- Closes the electronics bay and nose of a farm drone against rain, dust and a rinsing hose.
- Datum: middle of the bay on the frame's top plane; x forward, z up.
- Below: a foam gasket 3 mm thick, to be held at 2 mm. It follows a 280 × 512 mm rectangle and a nose about 200 mm wide that reaches x = 312.
- Two bars cross the bay at x ±66, tops at z = 12. Screws join them to the frame at y ±243.5 and to two carrying handles at y ±140, all through 4.5 mm holes. Each handle lifts 300 N.
- Tapped M4 holes in the frame at (±150, ±185) and (-150, 0).
- A hood covers the front. Its inside is 112.5 mm half-wide and 65.5 mm high at x = 60, falling to 96.5 and 25.5 mm at x = 312. Its screw pockets, 16 mm across, come down at (150, ±40), and its 9 mm bosses at (270, ±44). Round these four the hood bears on this part.
- 3,000 a year, in sun and fertiliser dust.

A large shell with a crowned back, needed 3,000 times a year, suits injection moulding. ASA stands up to sun. The wall is 2.5 mm throughout, and the flat part's sides lean 6° so that the core draws straight down.

The flat roof's underside is at 12 mm, so it rests on the two bars. Each handle's pull goes through its screws into the bars, with the roof only clamped between them. A crowned spine rises to 65 mm along the middle and fits under the hood with 0.5 mm to spare, except round the pockets and bosses, where the hood presses the nose down on its gasket.

The rim is cut off at 2 mm above the frame, which sets the gasket's squeeze. Bar screws alone would leave the long edges free to lift, so five ears hold the rim down at the frame's tapped holes. A foot under each ear stops it at 2 mm. The hood's pockets and bosses pass tapered holes, about 17 and 10 mm across at the roof. Pins in the core form all the holes.

CAD program (CadQuery, mm):

```python
"""Deck cover."""

import math
import cadquery as cq

BOTH = (-1, 1)
CLEAR = {2.5: 2.9, 3: 3.4, 4: 4.5, 5: 5.5, 6: 6.6, 8: 9}  # ISO 273 medium


def corners(a, b, centre=(0, 0)):
    return [(centre[0] + i * a, centre[1] + j * b) for i in BOTH for j in BOTH]


WALL, DRAFT = 2.5, 2
FOOT_D = 7
CROSS_X = 150
LIFT_BAR = 12
LIFT_BAR_X = 66
DECK, DECK_H, DECK_HOLES = (280, 512), LIFT_BAR + WALL, corners(LIFT_BAR_X, 243.5)
SPINE_ROWS = [(-132, 96, 36), (-80, 106, 55), (0, 112, 65), (60, 112, 65), (160, 107, 54), (250, 101, 39), (312, 96, 25)]
DECK_SEATED = 2
DECK_EAR, DECK_EAR_HOLE, DECK_EARS = (26, 20), 5, [*corners(CROSS_X, 185), (-CROSS_X, 0)]  # screwed to the cross beams, they hold the rim on its gasket
HOOD_WELLS, HOOD_BOSSES = [(CROSS_X, s * 40) for s in BOTH], [(270, s * 44) for s in BOTH]
HOOD_WAYS = [(at, d) for places, d in ((HOOD_WELLS, 19), (HOOD_BOSSES, 11)) for at in places]
HANDLE_Y = 140
HANDLE_SCREWS = corners(LIFT_BAR_X, HANDLE_Y)


def rounded(size, radius, places=((0, 0),)):
    return cq.Sketch().push(list(places)).rect(*size).reset().vertices().fillet(radius).reset()


def dome(size, radius, height, draft, edge, inset=0):
    """A drafted body on z = 0 with a rounded top edge; with inset, the room inside a shell of that wall."""
    shape = rounded([side - 2 * inset for side in size], radius - inset)
    body = cq.Workplane("XY").placeSketch(shape).extrude(height - inset, taper=draft)
    return body.faces(">Z").edges().fillet(edge - inset)


def peg(at, d, z0, z1, draft=1):
    """A round pin, d across at z0, that narrows toward z1, or widens if the draft is negative."""
    length = abs(z1 - z0)
    return cq.Solid.makeCone(
        d / 2,
        d / 2 - length * math.tan(math.radians(draft)),
        length,
        cq.Vector(*at, z0),
        cq.Vector(0, 0, math.copysign(1, z1 - z0)),
    )


def spine(grow):
    """The crowned back of the fuselage, grown all round."""
    sections = []
    for x, half, high in SPINE_ROWS:
        w, h = half + grow, high + grow
        shoulder = (w - 0.4 - 0.08 * (h - 4), 4 + 0.8 * (h - 4))
        sections.append(
            cq.Workplane("YZ", origin=(x, 0, 0))
            .moveTo(-w - 3, -30)
            .lineTo(w + 3, -30)
            .lineTo(w - 0.4, 4)
            .bezier([shoulder, (w - 22, h), (0, h)], includeCurrent=True)
            .bezier([(22 - w, h), (-shoulder[0], shoulder[1]), (0.4 - w, 4)], includeCurrent=True)
            .close()
            .val()
        )
    return cq.Workplane(obj=cq.Solid.makeLoft(sections))


def deck_body(inset):
    back, front = SPINE_ROWS[0][0] + 0.5 + inset, SPINE_ROWS[-1][0] - 0.5 - inset
    side = (
        cq.Workplane("XZ")
        .polyline([(back, -1), (front, -1), (front - 4, 80), (back + 24, 80)])
        .close()
        .extrude(DECK[1], both=True)
    )
    return spine(-inset).intersect(side).union(dome(DECK, 14, DECK_H, 6, 5, inset))


ears = (
    cq.Workplane("XY", origin=(0, 0, DECK_SEATED))
    .placeSketch(rounded(DECK_EAR, 6, [(x - math.copysign(DECK_EAR[0] / 2 - FOOT_D, x), y) for x, y in DECK_EARS]))
    .extrude(WALL, taper=DRAFT)
)
above_seat = cq.Workplane("XY", origin=(0, 0, DECK_SEATED)).box(800, 800, 100, centered=(True, True, False))
feet = cq.Workplane("XY").newObject([peg(at, FOOT_D + 1, DECK_SEATED, 0, DRAFT) for at in DECK_EARS])

# Holes for the hood's screw pockets and bosses
hood_ways = cq.Workplane("XY").newObject([peg(at, d, 0, 80) for at, d in HOOD_WAYS])

deck_holes = (
    cq.Workplane("XY", origin=(0, 0, DECK_H - WALL))
    .pushPoints(DECK_HOLES + HANDLE_SCREWS)
    .circle(CLEAR[4] / 2)
    .extrude(WALL)
)
ear_holes = cq.Workplane("XY").pushPoints(DECK_EARS).circle(DECK_EAR_HOLE / 2).extrude(DECK_SEATED + WALL)

cover = (
    deck_body(0)
    .union(ears)
    .cut(deck_body(WALL))
    .intersect(above_seat)  # it stands on the lift bars and the ears' feet, with its rim on the gasket
    .union(feet)
    .cut(hood_ways)
    .cut(deck_holes)
    .cut(ear_holes)
)

result = cover
```
